In a robot's wrist, a short shaft carries the drive across a 45° corner to the last reducer. One per robot, 500 a year.

The datum is the point where its axis meets the reducer's. There it drives a bevel gear with 24 straight teeth of module 2, at a ratio of 1 to 1. A double-row ball bearing, 17 x 35 x 14 mm, lies from 68 to 82 mm, and a needle bearing for a 17 mm shaft from 134 to 146 mm. A separate driving gear sits from 149.3 to 171.5 mm. Its bore has eight straight spline teeth, 2.98 mm wide, between 12 mm at their tips and 14.9 mm at their roots, and a plain 14 mm length next to the needle bearing.

Peak torque is 23 N m and top speed 3,250 rpm, in grease. Both bearings are already in their housing when the shaft goes in, from the reducer's side.

The shaft enters through both bearings, so its diameters may only step down from the gear: 22, 17 and 14 mm. I cut the 24-tooth gear in one piece with the shaft, since a separate hub would need another spline right beside the ball bearing. Equal gears at 45° make the pitch cone 22.5°.

The 22 mm collar ends at 68 mm and stops the ball bearing. A groove at 82 mm takes a crescent ring that locks it. The 17 mm length runs on as the needles' own track, so it has to be hard and ground.

The stub is 22 mm long. Its first 4 mm stay plain to centre the driving gear, and the rest has eight grooves, 3 mm wide and 1.3 deep. Their root is the weakest place, with about 80 MPa in shear at 23 N m.

I use 16MnCr5. The blank is turned, the tooth gaps milled one by one, and the whole then case-hardened, tumbled and ground.

The part in build123d (millimetres):

```python
"""Inclined shaft."""

import math
from collections import namedtuple
from build123d import *

X, Y, Z = Vector(1, 0, 0), Vector(0, 1, 0), Vector(0, 0, 1)
Spur = namedtuple("Spur", "module teeth start end")
Bevel = namedtuple("Bevel", "module teeth cone toe")
Key = namedtuple("Key", "width height sunk length")
Spline = namedtuple("Spline", "outside bore groove depth")
Circlip = namedtuple("Circlip", "seat thick groove slot band")
SLIP = 0.03  # off a shaft under a keyed or splined hub
TIGHT = 0.012  # interference of a ball bearing's seat, k5 or N7
BACKLASH = 0.14
SHIM = 0.5  # a ring behind one bevel of each pair, chosen at assembly to set the backlash
BEVEL_TIP, BEVEL_ROOT = 0.9, 1.1  # stub teeth, in modules
PINION_NEEDLES = (32, 38, 20)
CIRCLIPS = {17: Circlip(17, 1, 16.2, 1.3, 2.3), 25: Circlip(25, 1.2, 23.9, 1.3, 3), 45: Circlip(45, 1.75, 42.5, 1.85, 4.7), 75: Circlip(75, 2.5, 72, 2.65, 7),  # DIN 471
            35: Circlip(35, 1.5, 37, 1.6, -3.4), 68: Circlip(68, 2.5, 71, 2.65, -5), 90: Circlip(90, 3, 93.5, 3.15, -6),  # DIN 472
            "H17": Circlip(17, 1.2, 15.4, 1.3, 2)}  # crescent ring, fitted from the side
SHAFT_SPLINE, TUBE_SPLINE, BEVEL_SPLINE = Spline(16, 13, 3, 1.8), Spline(30, 26, 6, 2.5), Spline(14, 12, 3, 1.3)  # straight grooves that an end mill cuts
SPLINE_GROOVES = 8
PILOT_LENGTH = 6  # of plain bore that centres a splined bevel
SWIVEL_PINION, SWIVEL_WHEEL = Spur(2.5, 21, 84, 118), Spur(2.5, 105, 0, 30)
ROLL_PINION, ROLL_WHEEL = Spur(2, 28, 48, 68), Spur(2, 99, 0, 16)
BEND_PINION, BEND_WHEEL = Spur(2, 50, 38, 56), Spur(2, 77, 32, 48)
BEND_WHEEL_X = 233
WHEEL_BEARING_X = 244
BEND_WHEEL_NOSE, BEND_WHEEL_END = 104, 116
PILOT_PLAY = 0.01
BEND_TUBE_SPAN = (314, 1110)
TWIST_SHAFT_SPAN = (270, 1185)
SPLINE_LENGTH = 40
INCLINE, INCLINE_Y = 45, -148  # the shaft's angle to the reducer's axis, and the driving gear's apex, measured square to that axis
INCLINE_X = -INCLINE_Y / math.tan(math.radians(INCLINE))
INCLINE_LENGTH = math.hypot(INCLINE_X, INCLINE_Y)
INCLINE_BEARING = 68
BEND_MITRE, TWIST_MITRE = Bevel(2.5, 24, 45, 0.74), Bevel(2, 20, 45, 0.72)
CROSS_BEVEL, FLANGE_BEVEL = Bevel(2, 20, (90 - INCLINE) / 2, 0.77), Bevel(2, 24, INCLINE / 2, 0.82)
CROSS_BEVEL_END, BEND_GEAR_END, FLANGE_BEVEL_START, PINION_END, QUILL_END = 60, 48, 27, 81, 172  # hubs, from the cone's apex
BEVEL_SEAT, BEVEL_STUB = BEVEL_SPLINE.outside, 22
INPUT_STUB = 23
BEND_GEAR_SEAT, FLANGE_BEVEL_SEAT = BEND_GEAR_END - INPUT_STUB, FLANGE_BEVEL_START + INPUT_STUB
QUILL_BEARINGS, PINION_BEARING, CROSS_BEARING, SUPPORT_BEARING = (76, 132), 61, 68, 62  # the wrist's other bearings
PINION_NEEDLES_AT = 23
PINION_NEEDLES_END = PINION_NEEDLES_AT + PINION_NEEDLES[2]
TWIST_SEAL = 79
PINION_CAP = (22, 7)
CAP_FLOOR = 23
GRIP_PINION = Spur(1, 18, 0, 11.8)
PINION_SCREW = (8, 30, 6, 11)  # ISO 7379: shoulder and its length, thread and its length


def sin(angle):
    return math.sin(math.radians(angle))


def cos(angle):
    return math.cos(math.radians(angle))


def tan(angle):
    return math.tan(math.radians(angle))


def facing(origin, way, x=None):
    """A place whose z points along way."""
    return Location(Plane(origin, x_dir=x or (Y if abs(way.X) > 0.99 else X), z_dir=way))


def point(place, *at):
    return (place * Pos(Vector(*at))).position


def direction(place, way):
    return point(place, way) - place.position


def circle(place, diameter, count, start=0):
    return [place * Rot(0, 0, start + 360 * k / count) * Pos(diameter / 2, 0) for k in range(count)]


CUT = Mode.SUBTRACT


def sketch(outline, place=Pos()):
    """A circle of that diameter, or an outline with its radii and chamfers."""
    with BuildSketch(Plane(place)) as drawn:
        if not isinstance(outline, list):
            Circle(outline / 2)
        else:
            clockwise = sum(a[0] * b[1] - a[1] * b[0] for a, b in zip(outline, outline[1:] + outline[:1])) < 0
            Polygon(*[corner[:2] for corner in outline[::-1 if clockwise else 1]], align=None)
            for u, v, size in [corner for corner in outline if corner[2:] and corner[2]]:
                corner = drawn.vertices().sort_by_distance((u, v, 0))[0]
                fillet(corner, size) if size > 0 else chamfer(corner, -size)
    return drawn.sketch


def spun(profile, place=Pos(), mode=Mode.ADD):
    """Revolves a profile about the place's z."""
    half = sketch([(d / 2, *rest) for d, *rest in profile], place * Rot(90, 0, 0))
    revolve(half, Axis(place.position, direction(place, Z)), mode=mode)


def turned(outside, inside):
    spun(outside + (inside[::-1] or [(0, outside[-1][1]), (0, outside[0][1])]))


def ring(inner, outer, start, end, place=Pos(), mode=Mode.ADD, edge=0):
    spun([(inner, start, -edge * bool(inner)), (outer, start, -edge), (outer, end, -edge), (inner, end, -edge * bool(inner))], place, mode)


def groove(size, start, place=Pos()):
    clip = CIRCLIPS[size]
    ring(*sorted((clip.groove, clip.seat + math.copysign(0.5, clip.band))), start, start + clip.slot, place, CUT)


def key_place(shaft, key, middle):
    """The floor of a key's pocket in a shaft along z."""
    return facing((shaft / 2 - key.sunk, 0, middle), X, Z)


def key_shape(key, place=Pos(), mode=Mode.ADD):
    with BuildSketch(Plane(place)) as slot:
        SlotOverall(key.length, key.width)
    extrude(slot.sketch, key.height, mode=mode)


def spline_groove(spline, end, length):
    """The first groove of a shaft along z, as a key's pocket and its place; it runs from an end by a length, up or down."""
    way = math.copysign(1, length)
    pocket = Key(spline.groove, spline.depth + 1, spline.depth, abs(length) + spline.groove)
    return pocket, key_place(spline.outside, pocket, end + (length - way * spline.groove) / 2)


def spline_shaft(spline, *runs):
    for run in runs:
        pocket, place = spline_groove(spline, *run)
        for turn in circle(Pos(), 0, SPLINE_GROOVES):
            key_shape(pocket, turn * place, CUT)


def half_gap(module, teeth, radius):
    """Half the angle between two involute teeth of 20 degrees, at a radius."""
    pitch = module * teeth / 2
    pressure = math.acos(min(pitch * cos(20) / radius, 1))
    return math.degrees((math.pi * module / 2 + BACKLASH) / (2 * pitch) - tan(20) + math.radians(20) + math.tan(pressure) - pressure)


def tip_diameter(gear):
    return gear.module * (gear.teeth + 2)


def cone_distance(gear):
    return gear.module * gear.teeth / 2 / sin(gear.cone)


def bevel_rim(gear):
    """The blank's profile from the toe over the tips to the heel's root; z runs from the cone's apex."""
    def heel(height):
        return gear.module * (gear.teeth + 2 * height * cos(gear.cone)), cone_distance(gear) * cos(gear.cone) - gear.module * height * sin(gear.cone)
    tip, root = heel(BEVEL_TIP), heel(-BEVEL_ROOT)
    toe = root[1] * gear.toe
    return [(tip[0] * toe / tip[1], toe), tip, heel(-BEVEL_ROOT - 0.8)]


def bevel_flank(gear):
    """(half width, height over the pitch cone) of a gap at the heel: root, pitch line and over the tip."""
    teeth = gear.teeth / cos(gear.cone)
    pitch = gear.module * teeth / 2
    flank = [(r * sin(half_gap(gear.module, teeth, r)), r * cos(half_gap(gear.module, teeth, r)) - pitch) for r in (pitch * cos(20), pitch, pitch + 1.15 * gear.module)]
    return [(flank[0][0], -BEVEL_ROOT * gear.module), *flank[1:]]


def bevel_teeth(gear):
    """Cuts straight gaps that run toward the apex; a gap lies on x."""
    along = Vector(sin(gear.cone), 0, cos(gear.cone))
    with BuildPart() as gap:
        for share in (gear.toe - 0.03, 1.06):
            left, right = [[(share * h, share * side * w) for w, h in bevel_flank(gear)] for side in (1, -1)]
            with BuildSketch(Plane(along * share * cone_distance(gear), x_dir=Y.cross(along), z_dir=along)):
                with BuildLine():
                    Line(left[0], right[0])
                    ThreePointArc(*right)
                    Line(right[2], left[2])
                    ThreePointArc(*left[::-1])
                make_face()
        loft(ruled=True)
    with PolarLocations(0, gear.teeth):
        add(gap.part, mode=CUT)


def behind(gear, diameter):
    """A bevel blank's rim, and its back face down to a diameter."""
    return bevel_rim(gear) + [(diameter, bevel_rim(gear)[-1][1])]


def toe(gear):
    return bevel_rim(gear)[0][1]


def piloted(spline, start, end):
    """A splined bore whose end is plain."""
    step = end - math.copysign(PILOT_LENGTH, end - start)
    return [(spline.bore, start), (spline.bore, step), (spline.outside, step), (spline.outside, end, -0.5)]


def crown(gear, inner_edge=-0.5):
    return [(tip_diameter(gear), gear.start, inner_edge), (tip_diameter(gear), gear.end, -0.5)]


CROSS_SHOULDER, INCLINE_SHOULDER = -INCLINE_Y - CROSS_BEVEL_END - SHIM, INCLINE_LENGTH - CROSS_BEVEL_END
BLANKS = {  # outside and inside of the gears
    "Swivel pinion": ([(60, 0, -1), (60, 64, -1), (45, 64), (45, SWIVEL_PINION.start), *crown(SWIVEL_PINION, 0)],
                      [(35, 0, -0.5), (35, 68), (16, 68), (16, 72), (9, 72), (9, 109), (16, 109), (16, 118)]),
    "Swivel wheel": (crown(SWIVEL_WHEEL), [(124, 0, -1), (124, 30, -1)]),
    "Roll pinion": ([(35, 0, -1.5), (35, 48), *crown(ROLL_PINION)], [(16, 0, -0.5), (16, 57), (25, 57), (25, 68)]),
    "Roll wheel": (crown(ROLL_WHEEL), [(62, 0, -1), (62, 16, -1)]),
    "Bend pinion": ([(35, 0, -1.5), (35, 38), *crown(BEND_PINION)], [(16, 0, -0.5), (16, 46), (25, 46), (25, 56)]),
    "Bend wheel": ([(45 + TIGHT, 0, -1), (45 + TIGHT, 23), (51, 23), (51, BEND_WHEEL.start), *crown(BEND_WHEEL), (45, BEND_WHEEL.end), (45, BEND_WHEEL_NOSE, -1.5),
                    (40 - PILOT_PLAY, BEND_WHEEL_NOSE), (40 - PILOT_PLAY, BEND_WHEEL_END, -1.5)],
                   [(31, 0, -0.5), (31, 76), (TUBE_SPLINE.bore, 76), (TUBE_SPLINE.bore, BEND_WHEEL_END, -1.5)]),
    "Bend quill": (behind(BEND_MITRE, 51) + [(51, QUILL_BEARINGS[0]), (45 + TIGHT, QUILL_BEARINGS[0]), (45 + TIGHT, QUILL_END, -1.5)],
                   [(PINION_NEEDLES[1] + SLIP, toe(BEND_MITRE), -0.3), (PINION_NEEDLES[1] + SLIP, PINION_NEEDLES_END + 3), (37 - TIGHT, PINION_NEEDLES_END + 3),
                    (37 - TIGHT, PINION_BEARING + 7), (35, PINION_BEARING + 7), (35, TWIST_SEAL), (31, TWIST_SEAL), (31, 96), (TUBE_SPLINE.bore, 99),
                    (TUBE_SPLINE.bore, 145), (TUBE_SPLINE.outside, 145), (TUBE_SPLINE.outside, QUILL_END, -1.5)]),
    "Bend gear": (behind(BEND_MITRE, 36) + [(36, BEND_GEAR_END, -0.5)], [(25, toe(BEND_MITRE)), (25, BEND_GEAR_SEAT), *piloted(SHAFT_SPLINE, BEND_GEAR_SEAT, BEND_GEAR_END)]),
    "Twist pinion": (behind(TWIST_MITRE, PINION_NEEDLES[0]) + [(PINION_NEEDLES[0], PINION_NEEDLES_END + 3, -1), (29, PINION_NEEDLES_END + 3), (29, PINION_BEARING, -0.5),
                                                               (25 + TIGHT, PINION_BEARING), (25 + TIGHT, PINION_END, -1)],
                     [(PINION_CAP[0], toe(TWIST_MITRE), -0.3), (PINION_CAP[0], CAP_FLOOR), *piloted(SHAFT_SPLINE, CAP_FLOOR, PINION_END)]),
    "Cross shaft": (behind(TWIST_MITRE, 22) + [(22, CROSS_BEARING - SHIM, -0.5), (17 + TIGHT, CROSS_BEARING - SHIM), (17 + TIGHT, CROSS_SHOULDER, -0.4),
                                               (BEVEL_SEAT - SLIP, CROSS_SHOULDER), (BEVEL_SEAT - SLIP, CROSS_SHOULDER + BEVEL_STUB, -0.8)], []),
    "Cross bevel": (behind(CROSS_BEVEL, 28) + [(28, CROSS_BEVEL_END, -0.5)], piloted(BEVEL_SPLINE, toe(CROSS_BEVEL), CROSS_BEVEL_END)),
    "Inclined shaft": (behind(FLANGE_BEVEL, 22) + [(22, INCLINE_BEARING), (17 + TIGHT, INCLINE_BEARING), (17 + TIGHT, INCLINE_SHOULDER, -0.4),
                                                   (BEVEL_SEAT - SLIP, INCLINE_SHOULDER), (BEVEL_SEAT - SLIP, INCLINE_SHOULDER + BEVEL_STUB, -0.8)], []),
    "Flange bevel": ([(32, FLANGE_BEVEL_START, -0.5), (32, toe(FLANGE_BEVEL)), *bevel_rim(FLANGE_BEVEL)],
                     [*piloted(SHAFT_SPLINE, FLANGE_BEVEL_SEAT, FLANGE_BEVEL_START)[::-1], (25, FLANGE_BEVEL_SEAT), (25, bevel_rim(FLANGE_BEVEL)[-1][1], -0.5)]),
    "Grip pinion": (crown(GRIP_PINION), [(PINION_SCREW[0], 0), (PINION_SCREW[0], GRIP_PINION.end)]),
}
GROOVES = {"Bend wheel": (45, WHEEL_BEARING_X - BEND_WHEEL_X - CIRCLIPS[45].slot), "Bend quill": (45, QUILL_BEARINGS[1] + 12),  # circlip, where its groove starts
           "Twist pinion": (25, PINION_BEARING + 7), "Cross shaft": (17, CROSS_BEARING + 14), "Inclined shaft": ("H17", INCLINE_BEARING + 14), "Wrist body": (90, SUPPORT_BEARING + 10),
           "Cross housing": (35, CROSS_BEARING + 14), "Wrist motor plate": (68, WHEEL_BEARING_X + 12), "Gear cover": (35, INCLINE_BEARING - CIRCLIPS[35].slot)}
TUBE_LENGTH, SHAFT_LENGTH = BEND_TUBE_SPAN[1] - BEND_TUBE_SPAN[0], TWIST_SHAFT_SPAN[1] - TWIST_SHAFT_SPAN[0]
STUB_PLAIN = PILOT_LENGTH - 2  # next to a stub's shoulder
SPLINED_SHAFTS = {"Bend tube": (TUBE_SPLINE, (0, SPLINE_LENGTH), (TUBE_LENGTH, -SPLINE_LENGTH)),  # each run is an end and a length
                  "Twist shaft": (SHAFT_SPLINE, (0, SPLINE_LENGTH), (SHAFT_LENGTH, -SPLINE_LENGTH)),
                  "Cross shaft": (BEVEL_SPLINE, (CROSS_SHOULDER + BEVEL_STUB, STUB_PLAIN - BEVEL_STUB)),
                  "Inclined shaft": (BEVEL_SPLINE, (INCLINE_SHOULDER + BEVEL_STUB, STUB_PLAIN - BEVEL_STUB))}

with BuildPart() as shaft:
    turned(*BLANKS["Inclined shaft"])
    groove(*GROOVES["Inclined shaft"])
    bevel_teeth(FLANGE_BEVEL)
    spline_shaft(*SPLINED_SHAFTS["Inclined shaft"])

result = shaft.part
```
